Job: turn the travel of a lead screw into the pitching of a thruster. Datum is the axis of two vertical 8 mm guide rods, one above and one below, which this part carries; x points forward and z = 0 is pivot height.

- Rods: M5 studs at their inner ends. They slide in ribs whose facing sides lie at z = ±85.
- Thruster's drive pin: 8 mm, crosswise. It moves ±23.5 mm in height and between x = -4 and x = 2.3.
- Screw: M8 at x = 65. Its plastic nut is 14 x 16 x 12 mm, centred at z = 47.5 in mid-travel, and must not be clamped.
- A fixed block begins at x = 10. Above z = 7.5 it has a slot 14 mm wide, open to the rear, that ends at x = 79.

The drive pushes with 147 N in use, 220 N in short peaks, or 440 N if the thruster jams. Sea water, slow motion. Yearly need: 12.

Screw and pin lie up to 69 mm apart, so every push also tips the part. At 220 N that is 15 N m, which the rods take in ribs about 182 mm apart as 83 N each. Hence a tall body, 121 mm high, with a rod in each end. At full travel it stops 1 mm short of the ribs, which then serve as end stops.

It is milled from 6061 in one outline, 12 mm thick so that it runs in the 14 mm slot, and clear anodised against wear. A 26 mm deep arm reaches forward to the screw. The ledge on which the nut pushes is 5 mm deep and cut by the screw's 9 mm hole; in a jam it sees about 220 x 4.5 / 12.25 = 81 MPa.

The nut sits in a window 0.1 mm larger than itself, so it carries thrust and isn't clamped. The drive pin's slot is 8.08 mm wide and long enough for its 6.3 mm of fore-and-aft travel. Behind that slot the 18 mm body would leave under 0.5 mm, so a boss thickens the wall to 3.4 mm.

The part in build123d (millimetres):

```python
"""Crosshead."""

import functools
import math
from typing import NamedTuple
from build123d import *

PITCH = {2: 0.4, 2.5: 0.45, 3: 0.5, 4: 0.7, 5: 0.8, 6: 1, 8: 1.25}  # ISO metric coarse
CLEAR = {2.5: 2.9, 3: 3.4, 4: 4.5, 5: 5.5, 6: 6.6, 8: 9}  # ISO 273 clearance holes
PITCH_RANGE = 30
PIVOT_X = -67
CRANK = 47
DRIVE_PIN_D = 8
ROD_X = -110
ROD_D = 8
CROSSHEAD_H, CROSSHEAD_W, CROSSHEAD_T = 121, 18, 12
ROD_SEAT, ROD_STUD, BOSS_X, BOSS_H = 12, 9, -122, 20
SCREW_X = -45
CROSSHEAD_ARM = 26
NUT_W = 14
NUT_H = 16
NUT_Z = (CROSSHEAD_H - CROSSHEAD_ARM) / 2


class Bore(NamedTuple):
    """A round hole. Its place lies at the mouth, with z pointing out of the work."""
    place: Location
    d: float
    depth: float
    pitch: float = 0
    blind: bool = False
    reamed: bool = False
    sink: float = 0
    recess: tuple = ()

    @property
    def core(self):
        return round((self.d - self.pitch) * 20) / 20 if self.pitch else self.d

    @property
    def drilled(self):
        return self.depth + 3 * self.pitch * self.blind


def plain(places, d, depth, **kind):
    return [Bore(place, d, depth, **kind) for place in places]


def tapped(places, d, depth, blind=True, pitch=None):
    return plain(places, d, depth, pitch=pitch or PITCH[d], blind=blind)


def facing(at, out):
    """A place whose z points along out."""
    return Plane(at, z_dir=out).location


def half_section(*points, along=Axis.Z):
    """The sketch of a turned piece, from corners (diameter, place on the axis[, chamfer])."""
    flat = [(z, d / 2) if along == Axis.X else (d / 2, z) for d, z, *_ in points]
    with BuildSketch() as section:
        Polygon(*flat, align=None)
        for spot, point in zip(flat, points):
            if len(point) > 2:
                chamfer(section.vertices().sort_by_distance(spot)[0], point[2])
    return section.sketch if along == Axis.X else Plane.XZ * section.sketch


@functools.cache
def drill_body(d, core, depth, drilled, blind, sink, recess):
    mouth = [(sink, 2), (sink, 0), (d, (d - sink) / 2)] if sink else [(recess[0], 2), (recess[0], -recess[1]), (d, -recess[1])] if recess else [(d, 2)]
    if not blind:
        end = [(d, -depth - 1), (0, -depth - 1)]
    else:
        end = [(d, -depth), *([(core, -depth), (core, -drilled)] if drilled > depth else []), (0, -drilled - 0.3 * core)]
    with BuildPart() as body:
        revolve(half_section((0, 2), *mouth, *end), Axis.Z)
    return body.part


def holes(bores):
    return [b.place * drill_body(b.d, b.core, b.depth, b.drilled, b.blind, b.sink, b.recess) for b in bores]


ROD_SEATS = [facing((0, 0, side * (CROSSHEAD_H / 2 - ROD_SEAT)), (0, 0, side)) for side in (1, -1)]
CROSSHEAD_BORES = [*tapped(ROD_SEATS, 5, ROD_STUD + 2), Bore(Pos(SCREW_X - ROD_X, 0, CROSSHEAD_H / 2), CLEAR[8], CROSSHEAD_ARM)]
PIN_TRAVEL = CRANK * (1 - math.cos(math.radians(PITCH_RANGE)))


def crosshead_outline():
    front = SCREW_X - ROD_X + NUT_W / 2 + 4
    with BuildSketch() as outline:
        RectangleRounded(CROSSHEAD_W, CROSSHEAD_H, 3)
        with Locations((front, NUT_Z)):
            RectangleRounded(front + CROSSHEAD_W / 2, CROSSHEAD_ARM, 3, align=(Align.MAX, Align.CENTER))
        fillet(outline.vertices().sort_by_distance((CROSSHEAD_W / 2, NUT_Z - CROSSHEAD_ARM / 2))[0], 5.5)
        Polygon((0, BOSS_H), (BOSS_X - ROD_X, BOSS_H / 4), (BOSS_X - ROD_X, -BOSS_H / 4), (0, -BOSS_H), align=None)  # wall behind the slot
        fillet([v for v in outline.vertices() if v.X < 0 and abs(v.Y) < BOSS_H], 5.5)
        with Locations((SCREW_X - ROD_X, NUT_Z)):
            RectangleRounded(NUT_W + 0.1, NUT_H + 0.1, 2.5, mode=Mode.SUBTRACT)  # the nut floats in this window
        with Locations((PIVOT_X - CRANK + PIN_TRAVEL / 2 - ROD_X, 0)):
            SlotCenterToCenter(PIN_TRAVEL + 1.2, DRIVE_PIN_D + 0.08, mode=Mode.SUBTRACT)
    return outline.sketch


with BuildPart() as part:
    extrude(Plane.XZ * crosshead_outline(), CROSSHEAD_T / 2, both=True)
    with Locations(*ROD_SEATS):
        Cylinder(ROD_D / 2, ROD_SEAT, align=(Align.CENTER, Align.CENTER, Align.MIN), mode=Mode.SUBTRACT)
    add(holes(CROSSHEAD_BORES), mode=Mode.SUBTRACT)

result = part.part
```
